This is the turning body of a floor-standing robot arm. It houses three gear trains in oil and carries the shoulder. Datum: waist axis; z from the base's feet, x rearward, y sideways, in mm.

- Waist: 120 bearing cup, back at z 321.5; pinion's 47 cup at x 152, back at z 314.75. Lid below, at z 238.
- Waist motor: x 181.4, y −90.4, face at z 356; 80 pilot, four M8 on 115. The lid of its connection box lies at z 508 and reaches back to x 281, partly under the lower arm.
- Shoulder axis: along y at x −100, z 615. Each side: 150 cup, back at y ±112; pinion's 47 cup 152 away, 70° below rearward, back at ±114.75; lid at ±175.
- Large wheels: 279 across.
- Bearing carrier, right: face at y 96, with a 150 register behind it, six M8 on 174.
- Cable tube: 60, on the waist axis, through the roof.
- The lower arm, 224 over its lugs, swings −100 to +110° between the sides.
- Buffers: four, 40 across and 30 high, on M8 studs; the lugs meet them 128 from the shoulder axis.
- Peak torques: waist 1,200 Nm, shoulder 1,700, elbow 900.
- 1,000 a year.

Three gear trains must keep their centres under 1,700 Nm, so one stiff casting holds the inner seats of both shoulder trains and the upper seats of the waist's. Ductile iron, sand-cast, gives the hollow shape; all seats are then milled.

- Each gear room opens at a flat seam, so it can be cast and bored from outside. At about 290 mm it clears the 279 mm wheel by 4 to 6 mm.
- The rim round each shoulder room is about 25 mm thick, to take the lid's M8 threads. Floors are 9 mm, and the waist's roof is 12 where the lower arm swings over it, but 8.5 over the bearing's cage room.
- The front wall leans forward as it rises, because the shoulder stands 100 mm ahead of the waist.
- Between the gear cases a deep saddle leaves the lower arm its swing. Four seats for rubber buffers are to end it. The rear two stand 6° higher about the shoulder axis than a swing to −100° would put them. Placed for that, the buffers would touch only at −101°, and the arm strikes the lid of the waist motor's box at about −100.6°. Here they touch at −95° and can give 10 mm (4.5°) short of the lid; a test must still show that they stop the arm within it. The swing ends at −94°, 6° less than asked, and the controller's limit must be set there. Whether that will do is for the lead engineer to choose: for the full −100° the two seats must turn back down 6° and the box must be moved from under the arm. Even then the elbow's drive rod, which hangs below the arm there, strikes the rear edge of the frame's roof at about −103° with the elbow near zero. That leaves the buffers only about 5 mm to give, and they must first be shown to stop the arm within it.
- Bearing cups press straight into the iron, with room behind each for its cage.
- The motor's pilot bore is 80.5 mm. The motor can slide 0.25 mm each way to set its pinion's play.

The part in CadQuery (millimetres):

```python
"""Frame."""

import math
import cadquery as cq


class Cut:
    def __init__(self, kind, spots, way, d, depth, above=1, pitch=0):
        self.kind, self.spots, self.way = kind, spots, way
        self.d, self.depth, self.above, self.pitch = d, depth, above, pitch


class Spur:
    def __init__(self, module, teeth, shift, start, end, play):
        self.module, self.teeth, self.shift = module, teeth, shift
        self.start, self.end, self.play = start, end, play


class Bearing:
    def __init__(self, kind, bore, outside, width, cup, grams):
        self.kind, self.bore, self.outside = kind, bore, outside
        self.width, self.cup, self.grams = width, cup, grams


NX = (-1, 0, 0)
PY = (0, 1, 0)
NY = (0, -1, 0)
PZ = (0, 0, 1)
NZ = (0, 0, -1)


def polar(radius, angle, centre=(0, 0)):
    return centre[0] + radius * math.cos(math.radians(angle)), centre[1] + radius * math.sin(math.radians(angle))


def circle_of(diameter, count, first=0, centre=(0, 0)):
    return [polar(diameter / 2, first + 360 * k / count, centre) for k in range(count)]


def at_y(y, points):
    return [(p[0], y, p[1]) for p in points]


def at_z(z, points):
    return [(p[0], p[1], z) for p in points]


def shifted(points, by):
    return [(p[0] + by[0], p[1] + by[1], *p[2:]) for p in points]


def symmetric(half):
    """The corners of an outline from those on its -y side."""
    return [*half, *[(p[0], -p[1], *p[2:]) for p in half[::-1] if p[1]]]


def oblong(x0, x1, y0, y1, r=0):
    return [(x0, y0, r), (x1, y0, r), (x1, y1, r), (x0, y1, r)]


def apart(a, b):
    return a.module * (a.teeth + b.teeth) / 2


def dowel_slot(dowels):
    """The ends of the slot for the second of two dowels; it points at the first, so it clocks the cover whatever their distance."""
    (x0, y0), (x1, y1) = dowels
    return [polar(hand * DOWEL_SLACK, math.degrees(math.atan2(y1 - y0, x1 - x0)), (x1, y1)) for hand in (-1, 1)]


SHOULDER = (-100, 615)
RANGE = {1: (-180, 180), 2: (-100, 110), 3: (-60, 65), 4: (-200, 200), 5: (-120, 120), 6: (-400, 400)}
PITCH = {3: 0.5, 4: 0.7, 5: 0.8, 6: 1, 8: 1.25, 10: 1.5, 12: 1.75, 16: 2}
DRAFT, LEAD_IN = 1.5, 0.8
SET_PLAY = 0.04  # set at assembly, by sliding the motor or shimming the bevel gears
MATCHED_PLAY = 0.03  # the pinion is chosen for its case and wheel, from grades of tooth thickness 0.01 apart
MOTOR_SHIFT = 0.25  # how far a motor slides in its pilot's bore, each way
DOWEL_SLACK = 1  # how far a cover's second dowel may lie off along its slot, each way
ZERO_HOLE = (4, 4)  # with an axis at zero, a gauge's two pins enter such a hole in each of its links
SHIM = 0.5  # a pack of shims, chosen at assembly to preload a pair of taper rollers or to set a bevel gear's mesh
CORD, RING_WIDTH, RING_DEPTH = 2, 2.5, 1.6  # O-rings are squeezed by 20% and fill 79% of their groove
BEARINGS = {  # ISO 355 and ISO 15
    "32922": Bearing("taper roller", 110, 150, 25, 20, 1250),
    "32917": Bearing("taper roller", 85, 120, 23, 18, 770),
    "30206": Bearing("taper roller", 30, 62, 17.25, 14, 230),
    "30204": Bearing("taper roller", 20, 47, 15.25, 12, 125),
    "32904": Bearing("taper roller", 20, 37, 12, 9, 56),
    "30202": Bearing("taper roller", 15, 35, 11.75, 10, 55),
    "61826": Bearing("sealed ball", 130, 165, 18, 18, 930),
    "61812": Bearing("ball", 60, 78, 10, 10, 110),
    "6205": Bearing("ball", 25, 52, 15, 15, 130),
    "22205": Bearing("sealed spherical roller", 25, 52, 23, 23, 220),
    "6002": Bearing("ball", 15, 32, 9, 9, 30),
    "3002": Bearing("double-row angular-contact ball", 15, 32, 13, 13, 45),
    "6001": Bearing("ball", 12, 28, 8, 8, 22),
}
CUP_SEAT = {name: b.outside - (0.09 if b.outside > 100 else 0.05) for name, b in BEARINGS.items() if b.kind == "taper roller"}  # still tight when warm
CAGE_ROOM = {"32922": (140, 5), "32917": (112, 4), "30206": (54, 3), "30204": (41, 3), "32904": (32, 2), "30202": (30, 2)}  # diameter and depth left free behind a cup
SEALS = {110: (130, 8), 100: (120, 12), 60: (72, 8), 40: (62, 7), 32: (47, 7), 26: (37, 7), 12: (18, 3)}  # ISO 6194: outside, width
MAIN_WHEEL, MAIN_PINION = Spur(2, 138, -0.3, 134, 168, MATCHED_PLAY), Spur(2, 14, 0.3, 132, 170, MATCHED_PLAY)
INPUT_WHEEL, INPUT_PINION = Spur(1.25, 140, -0.4, 171, 189, SET_PLAY), Spur(1.25, 12, 0.4, 170, 191, SET_PLAY)
MAIN_CENTRES, INPUT_CENTRES = apart(MAIN_WHEEL, MAIN_PINION), apart(INPUT_WHEEL, INPUT_PINION)
SEAL_FACE = 98
OUTER_BOSS = 196
MOTOR_FACE = 250
MAIN_CONES, PINION_CONES = (137, 192), (130, 193)  # the shoulders that the inner and outer bearing stand on
MAIN_CUPS = (MAIN_CONES[0] - BEARINGS["32922"].width, MAIN_CONES[1] + SHIM + BEARINGS["32917"].width)
PINION_CUPS = (PINION_CONES[0] - BEARINGS["30204"].width, PINION_CONES[1] + SHIM + BEARINGS["30204"].width)
HUB_D = 110
HUB_SEAL_BACK = MAIN_CUPS[0] - CAGE_ROOM["32922"][1]
MOTOR_SHIELD = 203  # the motor's pilot runs on into the gear case as an end shield, with the brake and the front bearing in it
WAIST_Z = 106  # the height in the base at which the waist train's z starts
WAIST_PINION = (MAIN_CENTRES, 0)
WAIST_MOTOR_ANGLE, TRAIN_ANGLE = -72, -70
WAIST_MOTOR = polar(INPUT_CENTRES, WAIST_MOTOR_ANGLE, WAIST_PINION)
CASE_PINION, CASE_MOTOR = polar(MAIN_CENTRES, TRAIN_ANGLE), polar(MAIN_CENTRES + INPUT_CENTRES, TRAIN_ANGLE)
MOTOR_SQUARE = 100
MOTOR_PILOT = 80
MOTOR_CIRCLE = 115
MOTOR_RING = 88
BRACKET_HOLES = (30, 57)
TUB_SEAM, TUB_KNEE, TUB_TOP, TUB_FLOOR, TUB_ROOF = 238, 312, 346, 334, 322
TUB_FRONT, TUB_CORNER, TUB_HALF = -198, -150, 170
TUB = [(TUB_FRONT, 0, 300), (TUB_CORNER, -TUB_HALF, 28), (45, -TUB_HALF, 60), (256, -152, 22), (276, -40, 90), (262, 75, 80), (170, 128, 60), (45, TUB_HALF, 60), (TUB_CORNER, TUB_HALF, 28)]
TUB_SCREWS = [*[polar(157, a) for a in range(60, 301, 30)], (140, -148), (238, -134), (258, -20), (238, 68), (165, 110)]
TUB_DOWELS = [polar(157, 165), (250, 28)]
TUB_PLUGS = [(208, 42, TUB_TOP), (-100, 65, TUB_FLOOR)]
APRON_LEAN, APRON_TOP, APRON_BACK = 0.42, 540, -20
APRON_NOTCH = [(-98, 398, 20), (98, 398, 20), (126, 430, 30), (174, 560), (-174, 560), (-126, 430, 30)]
SADDLE = [(-158, TUB_FLOOR, 10), (48, TUB_FLOOR, 8), (60, 580), (-262, 580)]
CASE_R, CASE_INNER, CASE_FLOOR, CASE_SEAM = 170, 120, 129, 175
CASE = [(0, 0, CASE_R), (*CASE_MOTOR, 86)]
WHEEL_ROOM, INPUT_ROOM = 288, 184
CASE_BOSS, CASE_BOSS_TOP = 198, 132
CASE_SCREWS = [*[polar(156, 14 + 100 * k / 3) for k in range(7)], (-72, -158), (-6, -237), polar(73, TRAIN_ANGLE, CASE_MOTOR), (157, -180), (157, -64)]
CASE_DOWELS, CASE_PLUGS = [polar(156, 192), polar(156, 36)], [CASE_MOTOR, polar(122, 60), polar(122, 150)]
EYE, EYE_D, EYE_LUG = (143, 132), 44, (148, 170)
EYE_OUTLINE = [(0, 129, 40), (125, 30, 38), (*EYE, 38)]
CARRIER_SCREWS, CARRIER_FACE, CARRIER_PILOT = circle_of(174, 6), 96, 150
BUFFER_R, BUFFER_Y, BUFFER_D, BUFFER_H, BUFFER_STUD, BUFFER_SEAT, LUG_HALF, OVERRUN = 128, 92, 40, 30, 12, 32, 14, 1
BUFFERED = (-94, RANGE[2][1])  # the swing that the buffers leave; its rear end is 6 degrees short of the range, to stop the arm above the waist motor's box
BUFFER_TURNS = [(cq.Location((SHOULDER[0], 0, SHOULDER[1]), PY, -angle - hand * OVERRUN), hand) for angle, hand in zip(BUFFERED, (-1, 1))]
BUFFERS = [
    cq.Plane(turn * cq.Location(cq.Plane(cq.Vector(-hand * (LUG_HALF + BUFFER_H), y, BUFFER_R), cq.Vector(PY), cq.Vector(hand, 0, 0))))
    for y in (-BUFFER_Y, BUFFER_Y) for turn, hand in BUFFER_TURNS
]
SYNC_PAD = oblong(-52, 4, 250, 278, 4)
MAST_AT, FRAME_BRACKETS = ((-8, -41, TUB_TOP), 200), [((112, -44, TUB_TOP), -90), ((112, 62, TUB_TOP), 90)]  # where the cable mast and two cable brackets stand, and the way each foot runs
MAST_PAD = [(*polar(far, MAST_AT[1], MAST_AT[0]), 15) for far in BRACKET_HOLES]  # it keeps the mast's screws out of the oil
TUBE_BOSS_TOP, TUBE_COLLAR = TUB_FLOOR + 5, TUB_FLOOR + 3
FRAME_CUTS = [
    Cut("tap", at_z(TUB_SEAM, TUB_SCREWS), PZ, 8, 17),
    Cut("ream", at_z(TUB_SEAM, TUB_DOWELS[:1]), PZ, 8, 12),
    Cut("slot", at_z(TUB_SEAM, dowel_slot(TUB_DOWELS)), PZ, 8, 12),
    Cut("bore", [(0, 0, WAIST_Z + OUTER_BOSS)], PZ, CUP_SEAT["32917"], MAIN_CUPS[1] - OUTER_BOSS),
    Cut("sink", [(0, 0, WAIST_Z + MAIN_CUPS[1])], PZ, *CAGE_ROOM["32917"]),
    Cut("bore", at_z(WAIST_Z + PINION_CUPS[1] - 13, [WAIST_PINION]), PZ, CUP_SEAT["30204"], 13),
    Cut("sink", at_z(WAIST_Z + PINION_CUPS[1], [WAIST_PINION]), PZ, *CAGE_ROOM["30204"]),
    Cut("sink", [(0, 0, TUBE_BOSS_TOP)], NZ, 72, TUBE_BOSS_TOP - TUBE_COLLAR),
    Cut("bore", [(0, 0, TUBE_COLLAR)], NZ, 60, 12),
    Cut("bore", at_z(WAIST_Z + MOTOR_FACE, [WAIST_MOTOR]), NZ, MOTOR_PILOT + 2 * MOTOR_SHIFT, MOTOR_FACE - MOTOR_SHIELD + 2),
    Cut("ring", at_z(WAIST_Z + MOTOR_FACE, [WAIST_MOTOR]), NZ, MOTOR_RING + CORD, RING_DEPTH),
    Cut("tap", at_z(WAIST_Z + MOTOR_FACE, circle_of(MOTOR_CIRCLE, 4, 45, WAIST_MOTOR)), NZ, 8, 16),
    *[cut for hand, way in ((-1, PY), (1, NY)) for cut in (
        Cut("tap", at_y(hand * CASE_SEAM, shifted(CASE_SCREWS, SHOULDER)), way, 8, 18),
        Cut("ream", at_y(hand * CASE_SEAM, shifted(CASE_DOWELS, SHOULDER)), way, 8, 10),
        Cut("bore", at_y(hand * CASE_BOSS_TOP, [SHOULDER]), way, CUP_SEAT["32922"], CASE_BOSS_TOP - MAIN_CUPS[0]),
        Cut("sink", at_y(hand * MAIN_CUPS[0], [SHOULDER]), way, *CAGE_ROOM["32922"]),
        Cut("bore", at_y(hand * HUB_SEAL_BACK, [SHOULDER]), way, SEALS[HUB_D][0], HUB_SEAL_BACK - CARRIER_FACE + 4),
        Cut("bore", at_y(hand * CASE_FLOOR, shifted([CASE_PINION], SHOULDER)), way, CUP_SEAT["30204"], CASE_FLOOR - PINION_CUPS[0]),
        Cut("sink", at_y(hand * PINION_CUPS[0], shifted([CASE_PINION], SHOULDER)), way, *CAGE_ROOM["30204"]),
    )],
    Cut("drill", at_y(CASE_BOSS_TOP, shifted(CARRIER_SCREWS, SHOULDER)), NY, 9, CASE_BOSS_TOP - CARRIER_FACE + 4),
    Cut("groove", at_y(CARRIER_FACE, [SHOULDER]), NY, CASE_BOSS + 4, 6, 0),  # the carrier's face and register, cut from behind in line with the bearing seat
    Cut("groove", at_y(SEAL_FACE + 0.5, [SHOULDER]), NY, CARRIER_PILOT, 6, 0),
]
FRAME_JIG_CUTS = [
    Cut("tap", TUB_PLUGS, NZ, 20, 20, 1, 1.5),
    Cut("tap", [(*polar(far, angle, at), at[2]) for at, angle in (MAST_AT, *FRAME_BRACKETS) for far in BRACKET_HOLES], NZ, 6, 9),
    *[Cut("tap", at_y(hand * CASE_INNER, shifted(CASE_PLUGS, SHOULDER)), (0, hand, 0), 10, 11, 1, 1) for hand in (-1, 1)],
    *[Cut("tap", [place.origin], place.zDir * -1, 8, BUFFER_STUD + 3, 2) for place in BUFFERS],
    Cut("ream", at_y(-SEAL_FACE - 8, [polar(CASE_BOSS / 2, 0, SHOULDER)]), NX, *ZERO_HOLE),
]


def level(z):
    """A workplane at a height, that faces up."""
    return cq.Workplane("XY", origin=(0, 0, z))


def side(y):
    """A workplane drawn in x and z, that faces -y."""
    return cq.Workplane("XZ", origin=(0, y, 0))


def outline(work, corners):
    """A closed line through (x, y, radius) corners."""
    points = [cq.Vector(c[0], c[1]) for c in corners]
    for k, (p, c) in enumerate(zip(points, corners)):
        r = c[2] if len(c) > 2 else 0
        a, b = (points[k - 1] - p).normalized(), (points[(k + 1) % len(points)] - p).normalized()
        half = a.getAngle(b) / 2
        back = r / math.tan(half)
        start, end = p + a * back, p + b * back
        work = work.lineTo(start.x, start.y) if k else work.moveTo(start.x, start.y)
        if r:
            middle = p + (a + b).normalized() * (r / math.sin(half) - r)
            work = work.threePointArc((middle.x, middle.y), (end.x, end.y))
    return work.close()


def belt(work, circles):
    """The line of a band round (x, y, radius) circles, given anticlockwise."""
    ways = [math.degrees(math.atan2(b[1] - a[1], b[0] - a[0]) - math.acos((a[2] - b[2]) / math.dist(a[:2], b[:2]))) for a, b in zip(circles, [*circles[1:], circles[0]])]
    for k, c in enumerate(circles):
        turn = (ways[k] - ways[k - 1]) % 360
        start, middle, end = [polar(c[2], ways[k] - turn * f, c) for f in (1, 0.5, 0)]
        work = work.lineTo(*start) if k else work.moveTo(*start)
        work = work.threePointArc(middle, end)
    return work.close()


def disc(work, diameter, centre=(0, 0)):
    return work.moveTo(*centre).circle(diameter / 2)


def pad(sketch, height, draft=0, edge=0):
    """A sketch extruded from its workplane, with draft and its far edge rounded."""
    body = sketch.extrude(height, taper=draft)
    if edge:
        body = body.faces(cq.selectors.DirectionMinMaxSelector(sketch.plane.zDir, True)).edges().fillet(edge)
    return body


def both(body):
    return body.mirror("XZ", union=True)


def cutters(cuts):
    """The metal that a list of holes and seats takes away."""
    solids = []
    for cut in cuts:
        r = cut.d / 2
        if cut.kind == "slot":
            a, b = [cq.Vector(spot) for spot in cut.spots]
            work = cq.Workplane(cq.Plane((a + b) * 0.5, b - a, cq.Vector(cut.way))).workplane(offset=-cut.above)
            solids.append(work.slot2D((b - a).Length + cut.d, cut.d).extrude(cut.above + cut.depth).val())
            continue
        wall = [(r, -cut.above), (r, cut.depth)]
        if cut.kind == "bore":
            wall = [(r + LEAD_IN, -cut.above), (r + LEAD_IN, 0), (r, LEAD_IN), (r, cut.depth)]
        if cut.kind == "tap":
            pitch = cut.pitch or PITCH[cut.d]
            wall += [(r - pitch / 2, cut.depth), (r - pitch / 2, cut.depth + 2 * pitch)]
        if cut.kind == "ream":
            wall += [(r - 0.04, cut.depth), (r - 0.04, cut.depth + 1)]
        profile = [(0, -cut.above), *wall, (0, wall[-1][1])]
        if cut.kind == "ring":
            profile = oblong(r - RING_WIDTH / 2, r + RING_WIDTH / 2, -cut.above, cut.depth)
        tool = cq.Workplane("XZ").polyline(profile).close().revolve(360, (0, 0), (0, 1)).val()
        solids += [tool.moved(cq.Location(cq.Plane(cq.Vector(spot), normal=cq.Vector(cut.way)))) for spot in cut.spots]
    return solids


def apron():
    """The front of the frame, which leans forward and rises in two horns to the gear cases."""
    def plan(z):
        lean = (z - TUB_KNEE) * APRON_LEAN
        return outline(level(z), symmetric([(TUB_FRONT - lean, 0, TUB[0][2]), (TUB_CORNER - lean, 1 - TUB_HALF, TUB[1][2]), (APRON_BACK, 1 - TUB_HALF)])).val()

    front = cq.Workplane(obj=cq.Solid.makeLoft([plan(TUB_KNEE - 10), plan(APRON_TOP)], True))
    return front.cut(pad(outline(cq.Workplane("YZ", origin=(-320, 0, 0)), APRON_NOTCH), 320))


def frame_casting():
    pinion, motor = shifted([CASE_PINION, CASE_MOTOR], SHOULDER)
    case = shifted(CASE, SHOULDER)

    # tub and apron
    frame = pad(outline(level(TUB_SEAM), TUB), TUB_TOP - TUB_SEAM, 0, 7).union(apron())
    frame = frame.cut(pad(outline(side(CASE_INNER + 2), SADDLE), 2 * (CASE_INNER + 2)))

    # gear cases, with their bosses, eyes and pads
    frame = frame.union(both(pad(belt(side(CASE_INNER + 26), case), 26, 0, 20)))
    frame = frame.union(both(pad(belt(side(-CASE_INNER - 26), case), CASE_SEAM - CASE_INNER - 26, 1.1)))
    frame = frame.union(both(pad(disc(side(CASE_INNER + 2), CASE_BOSS, SHOULDER), CASE_INNER + 2 - SEAL_FACE, DRAFT, 2)))
    frame = frame.union(both(pad(disc(side(CASE_INNER + 2), 68, pinion), CASE_INNER + 2 - 105, 6, 4)))
    frame = frame.union(both(pad(belt(side(-EYE_LUG[0]), shifted(EYE_OUTLINE, SHOULDER)), EYE_LUG[1] - EYE_LUG[0], DRAFT, 5)))
    frame = frame.union(both(pad(outline(side(4 - TUB_HALF), SYNC_PAD), CASE_SEAM - TUB_HALF + 4, 4, 2)))

    # pads and bosses on the tub
    half = MOTOR_SQUARE / 2 + 4
    motor_pad = shifted(oblong(-half, half, -half, half, 14), WAIST_MOTOR)
    frame = frame.union(pad(outline(level(TUB_TOP - 10), motor_pad), WAIST_Z + MOTOR_FACE - TUB_TOP + 10))
    frame = frame.union(pad(disc(level(TUB_TOP - 2), 62, shifted([WAIST_PINION], (0, 2))[0]), 11, 4, 3))
    frame = frame.union(pad(disc(level(TUB_FLOOR - 2), 82), TUBE_BOSS_TOP - TUB_FLOOR + 2, 4, 2))
    frame = frame.union(pad(disc(side(SEAL_FACE + 2), CASE_BOSS - 6, SHOULDER), SEAL_FACE + 2 - CARRIER_FACE, DRAFT))
    frame = frame.union(pad(belt(level(TUB_FLOOR - 2), MAST_PAD), TUB_TOP - TUB_FLOOR + 2, 4, 2))

    # buffer seats
    seat = BUFFER_D / 2 + 1
    for place in BUFFERS[:2]:
        work = cq.Workplane(place).workplane(offset=-BUFFER_SEAT)
        frame = frame.union(both(pad(outline(work, oblong(BUFFER_Y - CASE_INNER - 22, seat, -seat, seat, 6)), BUFFER_SEAT)))

    # room for the gears
    for d, at in ((WHEEL_ROOM + 2, SHOULDER), (INPUT_ROOM, pinion), (44, motor)):
        frame = frame.cut(both(pad(disc(side(CASE_SEAM + 5), d, at), CASE_SEAM + 5 - CASE_FLOOR, DRAFT, 3)))
    frame = frame.union(both(pad(disc(side(CASE_BOSS_TOP), CASE_BOSS, SHOULDER), CASE_BOSS_TOP - CASE_FLOOR + 2)))
    for d, at, roof in ((WHEEL_ROOM + 2, (0, 0), TUB_ROOF), (INPUT_ROOM + 2, WAIST_PINION, TUB_ROOF + 8), (76, WAIST_MOTOR, TUB_ROOF + 4)):
        frame = frame.cut(pad(disc(level(TUB_SEAM - 5), d, at), roof - TUB_SEAM + 5, 1, 4))

    # bearing bosses that hang from the tub's roof
    main_boss = cq.Workplane("YX", origin=(0, 0, TUB_FLOOR - 2)).circle(142 / 2)
    pinion_boss = cq.Workplane("YX", origin=(*WAIST_PINION, TUB_FLOOR)).circle(68 / 2)
    frame = frame.union(pad(main_boss, TUB_FLOOR - 2 - WAIST_Z - OUTER_BOSS, DRAFT))
    frame = frame.union(pad(pinion_boss, TUB_FLOOR - WAIST_Z - PINION_CUPS[1] + 13, DRAFT))

    return frame.cut(pad(disc(side(CASE_SEAM), EYE_D, shifted([EYE], SHOULDER)[0]), 2 * CASE_SEAM))


result = frame_casting().cut(cq.Workplane().newObject(cutters(FRAME_CUTS + FRAME_JIG_CUTS)))
```
